This pin passes charging current, 1 A at 24 V, from a dock to a robot vacuum that backs against it. We need 200,000 a year.

Measure forward along the pin's axis from the front face of a bracket.
- The bracket is 2.5 mm thick and has a 3.8 mm hole. The supply wire is soldered on behind it.
- A panel guides the pin in a 6.25 mm bore that starts at 15 mm and runs about 4 mm forward.
- The docked robot's contact plate stands at 26 mm, turned 14.5° from square to the axis.
- A compression spring, 7.6 mm outside and 6.6 mm inside, stands on the bracket. It gives 0.9 N at 11.4 mm long.

From the docked position the pin must move 2 mm either way, and it must never come out. Indoor air, some damp.

The pin must conduct, slide and stay captive, so one turned-looking profile does all three. It is brass, cold-headed from wire: the tail is extruded thinner and the collar upset, with no chips at 200,000 a year. Nickel plating keeps the contact face from tarnishing.

The 6 mm shank has 0.25 mm of play in its guide and passes inside the spring. The 9.6 mm collar takes the spring at 11.4 mm. Its front stands at 13 mm, so it meets the guide after 2 mm outward. The shank ends in a shoulder at 2 mm, which meets the bracket after 2 mm inward.

The 3.5 mm tail reaches 7 mm behind the bracket's front face. With the pin fully out it still shows 2.5 mm behind the bracket, so it can't leave its hole. The nose is a dome, so that a tilted plate touches it near the middle and not on an edge. Its radius is 3.65 mm from its tip out to 2.4 mm off the axis, and the plate at 14.5° touches it 3.65 × sin 14.5° = 0.9 mm off the axis. On a nose of plain cones, 9.5° and then 30° from square, the plate would bear on the ridge between them, 1.2 mm off the axis, and wear the nickel there.

CAD program (build123d, mm):

```python
"""Charging pin, along z as it stands when docked: the bracket's front face is at z = -62, and forward is -z."""

import math
from build123d import *

SKIN_R, SKIN_Z, SKIN_LEAN = 167.5, 77, 2  # the round robot's side wall: its radius at that height, and its lean in degrees
CONTACT_X = 42
CONTACT_Z = 56
CONTACT_T = 0.4
DOCK_Y = 251
BRACKET_Y = -62
PIN_NOSE = 6
DOME_R, DOME_EDGE = 3.65, 2.4  # the nose's dome, and how far off the axis it ends; a tilted plate finds no ridge on it
PIN_COLLAR_Y = -75
PIN_TRAVEL = 2


def tan(angle):
    return math.tan(math.radians(angle))


def skin_r(z):
    return SKIN_R + (SKIN_Z - z) * tan(SKIN_LEAN)


CONTACT_R = skin_r(CONTACT_Z) - 0.45  # the flat that a contact lies on
PIN_NOSE_Y = math.sqrt((CONTACT_R + CONTACT_T) ** 2 - CONTACT_X**2) - DOCK_Y + 0.25
PIN_SHOULDER_Y, PIN_TAIL_Y = BRACKET_Y - PIN_TRAVEL, BRACKET_Y + 7


def dome(r):
    """The point of the nose's dome that lies r off the axis."""
    return r, PIN_NOSE_Y + DOME_R - math.sqrt(DOME_R**2 - r**2)


def charging_pin_profile():
    """Half the pin's section, in radius and height."""
    r = PIN_NOSE / 2
    with BuildSketch() as sketch:
        with BuildLine():
            ThreePointArc(dome(0), dome(DOME_EDGE / 2), dome(DOME_EDGE))
            Polyline(dome(DOME_EDGE), (r, PIN_NOSE_Y + 2), (r, PIN_COLLAR_Y), (r + 1.8, PIN_COLLAR_Y), (r + 1.8, PIN_COLLAR_Y + 1.6),
                     (r, PIN_COLLAR_Y + 1.6), (r, PIN_SHOULDER_Y), (1.75, PIN_SHOULDER_Y), (1.75, PIN_TAIL_Y), (0, PIN_TAIL_Y), dome(0))
        make_face()
    return sketch.sketch


with BuildPart() as pin:
    revolve(Plane.XZ * charging_pin_profile(), Axis.Z)

result = pin.part
```
